We need the seat for the steered wheel's slewing ring, under the nose of a nursery tractor's frame. Ten a year.

Datum is the steering axis, at the frame's underside. Two rails 60 mm wide run lengthwise, centred 230 mm to each side. A cross tube 60 mm wide is centred 220 mm ahead. All three undersides are level.

The ring hangs below. Its fixed outer part is 340 mm across, with eight M12 threads on a 300 mm circle, open upward. A turning part of 240 mm diameter must pass up through the middle.

Hard braking puts 13 kN upward on the ring and 4 kN lengthwise at the ground, 1.13 m below. The steering cylinder can add 35 kN, nearly lengthwise. The ring needs a seat flat to 0.1 mm, and it must be centred. Rails and cross tubes can still lie flat on our mill at this stage.

The seat has to be flat after welding, so the order of work shapes this part. I laser-cut it from 25 mm S355, weld it to the bare rails and cross tube, and only then mill and drill the seat.

The plate is 500 mm wide and reaches 240 mm forward. It stops 10 mm short of the tubes' outer edges, which leaves a ledge for the weld.

A recess 340.1 mm across and 3 mm deep centres the ring. It also takes the cylinder's 35 kN, at 35,000 / (340 × 3) = 34 MPa, so the bolts need not work in shear. 22 mm of plate remains above it.

The 256 mm bore leaves 8 mm round the turning part. Eight 14 mm holes on the 300 mm circle take the M12 bolts from above. Four 6.6 mm holes outside the ring hold the work to the mill's fixture.

The part in FreeCAD (millimetres):

```python
"""Nose plate. The origin is on the steering axis at the plate's underside, 25 below the frame's underside; y is forward, z is up."""

import math
import FreeCAD as App
import Part
from FreeCAD import Vector

AXLE_Y = 1100
WHEELBASE = 2400
FRONT_Y = AXLE_Y + WHEELBASE
RAIL = (60, 120, 5)
RAIL_X = 230
BODY_HALF = RAIL_X + RAIL[0] / 2
CROSS_Y = (FRONT_Y - 700, FRONT_Y + 220)
NOSE_T = 25
RING_SEAT = 3
RING_SEAT_PLAY = 0.1
NOSE_TOOLING = [(x, y) for x in (-170, 170) for y in (-170, 170)]
RING_OD = 340
RING_SPLIT = 256
OUTER_PCD = 300
OUTER_BOLTS = range(0, 360, 45)
CLEAR = {3: 3.2, 4: 4.5, 5: 5.5, 6: 6.6, 8: 9, 10: 11, 12: 13.5, 14: 15.5}


def sin(degrees):
    return math.sin(math.radians(degrees))


def cos(degrees):
    return math.cos(math.radians(degrees))


def around(pcd, angles):
    return [(pcd / 2 * cos(a), pcd / 2 * sin(a)) for a in angles]


def slab(x, y, z, corner):
    """A block between two x, two y and two z, with round upright corners."""
    block = Part.makeBox(x[1] - x[0], y[1] - y[0], z[1] - z[0], Vector(x[0], y[0], z[0]))
    middle = (z[0] + z[1]) / 2
    upright = [e for e in block.Edges if abs(e.CenterOfMass.z - middle) < 0.001]
    return block.makeFillet(corner, upright)


def both(size):
    return (-size / 2, size / 2)


def holes(points, d, deep):
    return [Part.makeCylinder(d / 2, deep, Vector(x, y, 0)) for x, y in points]


nose = slab(both(2 * BODY_HALF - 20), (-200, CROSS_Y[1] - FRONT_Y + 20), (0, NOSE_T), 30)
nose = nose.cut(holes([(0, 0)], RING_SPLIT, NOSE_T))
nose = nose.cut(holes([(0, 0)], RING_OD + RING_SEAT_PLAY, RING_SEAT))
nose = nose.cut(holes(around(OUTER_PCD, OUTER_BOLTS), 14, NOSE_T))
nose = nose.cut(holes(NOSE_TOOLING, CLEAR[6], NOSE_T))

result = nose.removeSplitter()
Part.show(result)
```
